One contact plate is wanted for both ends of an AA cell in a toy: 200,000 a year. All sizes are from the cell axis and the plate's back.

The plate pushes up into a plastic slot 1.0 mm deep and 14.8 mm wide, whose floor ends 3.7 mm below the axis. Above the axis the slot is a half-circle of 7.4 mm radius, and its draft makes it shallower upward by 0.02 mm per mm; the 1.0 mm is its depth 1.5 mm above the axis. It must stay there by itself until the housing closes. In front of it stand two lips, 7.2 mm apart, with their faces 2.0 mm from the plate's back.

At the plus end the cell's nub, at least 1.0 mm long, must reach the plate between the lips, while a reversed cell's flat end, resting on them, must not. At the minus end the plate centres and is soldered to a coil spring of 4.0 mm inside diameter, and a switch leaf presses on its bare back with 0.9 N, 4.6 mm to one side of the axis and 1.5 to 3.7 mm below it.

A 0.5 mm wire is soldered on above the housing's roof, 8.4 mm over the axis, through an opening 2.8 mm wide. Current is 0.45 A running and 1.3 A starting.

Brass C260, 0.3 mm thick, is stamped: it forms and solders well, and 200,000 a year pays for a progressive die. Nickel plating keeps the contact faces clean.

The central boss does both jobs. Its top is 1.3 mm from the back. A nub 1.0 mm long reaches to 1.0 mm, so it touches with 0.3 mm in hand; a reversed cell's flat end stays 0.7 mm away. At its foot the boss is 3.9 mm across, which centres the 4.0 mm spring. One plate therefore serves both ends.

Two pips, 4.4 mm either side of the axis, rise 0.8 mm. With the sheet they make 1.1 mm in the 1.0 mm slot, and this 0.1 mm of squeeze wedges the plate. Pips of 0.7 mm would only just fill the slot, and one 0.05 mm too deep would leave the plate loose; with 0.8 mm, such a slot still squeezes it by 0.05 mm.

The plate is 12.6 mm wide and runs from 3.7 mm below the axis to 3.6 mm above it. A tag 2.4 mm wide goes on up to 11.5 mm, 3.1 mm clear of the roof, with a 1 mm eye for the wire.

The model, in OpenSCAD:

```openscad
// Cell contact. About the cell's axis

$fn = 96;
eps = 0.01;

CELL_Y = -19.5;
DECK_Y = -23.2;
CONTACT_T = 0.3;
CONTACT_W = 12.6;
CONTACT_H = [DECK_Y - CELL_Y, 3.6];
CONTACT_RISE = 1;
PIP_RISE = 0.8;
CONTACT_TAG = [2.4, 11.5];  // width, tip
CONTACT_EYE = [1, 10.2];    // diameter, y
CONTACT_BOSS = 1.9;
CONTACT_PIP = 1;
CONTACT_PIP_AT = [4.4, 1.3];
CORNER_R = 0.5;
TIP_R = 0.8;

// A rounded rectangle, symmetric about x = 0.
module rounded(width, low, high, r) {
    offset(r = r) offset(delta = -r)
        translate([-width / 2, low]) square([width, high - low]);
}

module contact_outline() {
    difference() {
        // Fillets the inner corners at the root of the tag.
        offset(r = -CORNER_R) offset(delta = CORNER_R) {
            rounded(CONTACT_W, CONTACT_H[0], CONTACT_H[1], CORNER_R);
            rounded(CONTACT_TAG[0], 0, CONTACT_TAG[1], TIP_R);
        }
        translate([0, CONTACT_EYE[1]]) circle(d = CONTACT_EYE[0]);
    }
}

// A cone with top diameter d and 45 degree sides, its foot sunk by eps.
module emboss(x, y, d, high) {
    translate([x, y, -eps])
        cylinder(h = high + eps, r1 = d / 2 + high + eps, r2 = d / 2);
}

// The boss that meets the cell or centres the spring, and two pips that wedge in the slot.
module contact_embosses() {
    emboss(0, 0, CONTACT_BOSS, CONTACT_RISE);
    for (side = [-1, 1])
        emboss(side * CONTACT_PIP_AT[0], CONTACT_PIP_AT[1], CONTACT_PIP, PIP_RISE);
}

difference() {
    union() {
        linear_extrude(CONTACT_T) contact_outline();
        translate([0, 0, CONTACT_T]) contact_embosses();
    }
    contact_embosses();
}
```
